A gearmotor's output shaft is too thin for its seal and has a keyway in the way. A separate track for the seal goes on from the wheel end, after the seal is in place.

Requirements, measured from the track's wheel end:
- Shaft: 15.02 mm, with an 18 mm shoulder at 7.
- A wheel shaft is pressed up against the wheel end, so the track also passes blows on to the shoulder.
- Seal for a 20 mm shaft: dust lip at about 1.2, main lip at about 4.8. Neither may be cut or turned under during fitting.
- No leak between track and shaft.
- 28 rpm, both directions, in grit, mud and water.
- Quantity: 1,500 a year.

Grit under the lips wears a groove in soft steel and water rusts a plain one, so the track is stainless 420, turned from bar and hardened. It is plunge-ground, because a spiral grinding mark would pump grease out in one of the two directions.

The last 1.4 mm at the shoulder end tapers from 20 and opens the lips as the sleeve slides in. Full diameter lasts to 5.6 mm, so the main lip runs 0.8 mm clear of the taper.

The taper alone would enter the seal with a sharp edge 18.8 across, 0.8 mm more than the 18 from which a 20 mm seal should be opened, and could cut the main lip. That edge therefore has a smooth 0.7 mm radius, which brings the end face down to 17.9 and takes nothing off the full diameter's length.

The bore is 15.06, which leaves a 0.04 mm gap for retaining compound. That holds the sleeve and seals the leak path along the shaft, and no press fit swells the ground track. The wall is 2.5 mm and both ends are square, so the sleeve serves as a solid stop between wheel shaft and shoulder.

The model, in FreeCAD:

```python
"""Seal sleeve. The seal's track, and the wheel shaft's stop against the shoulder."""

import FreeCAD as App
import Part
from FreeCAD import Vector

EDGE = 0.3  # broken edges
GLUE_GAP = 0.04
NOSE_PRESS = 0.02
SHAFT_D = 15
NOSE_D = SHAFT_D + NOSE_PRESS
TRACK_D, TRACK_L, TRACK_BORE = 20, 7, NOSE_D + GLUE_GAP  # both lips run on a stainless sleeve
TRACK_LEAD, TRACK_LEAD_L = 0.6, 1.4  # opens the lips as the sleeve goes in
TRACK_LEAD_R = 0.7  # rounds the edge that enters the seal first, down to an end face of 17.9


def rims(part, *places):
    """The circular edges about the axis at each (diameter, z)."""
    circles = [e for e in part.Edges if isinstance(e.Curve, Part.Circle)]
    return [e for e in circles for d, z in places if abs(2 * e.Curve.Radius - d) < 1e-3 and (e.Curve.Center - Vector(0, 0, z)).Length < 1e-3]


sleeve = Part.makeCylinder(TRACK_D / 2, TRACK_L - TRACK_LEAD_L)
lead = Part.makeCone(TRACK_D / 2, TRACK_D / 2 - TRACK_LEAD, TRACK_LEAD_L, Vector(0, 0, TRACK_L - TRACK_LEAD_L))
sleeve = sleeve.fuse(lead).removeSplitter()
sleeve = sleeve.cut(Part.makeCylinder(TRACK_BORE / 2, TRACK_L))
sleeve = sleeve.makeChamfer(EDGE, rims(sleeve, (TRACK_D, 0), (TRACK_BORE, 0), (TRACK_BORE, TRACK_L)))
sleeve = sleeve.makeFillet(TRACK_LEAD_R, rims(sleeve, (TRACK_D - 2 * TRACK_LEAD, TRACK_L)))

result = sleeve
Part.show(result)
```
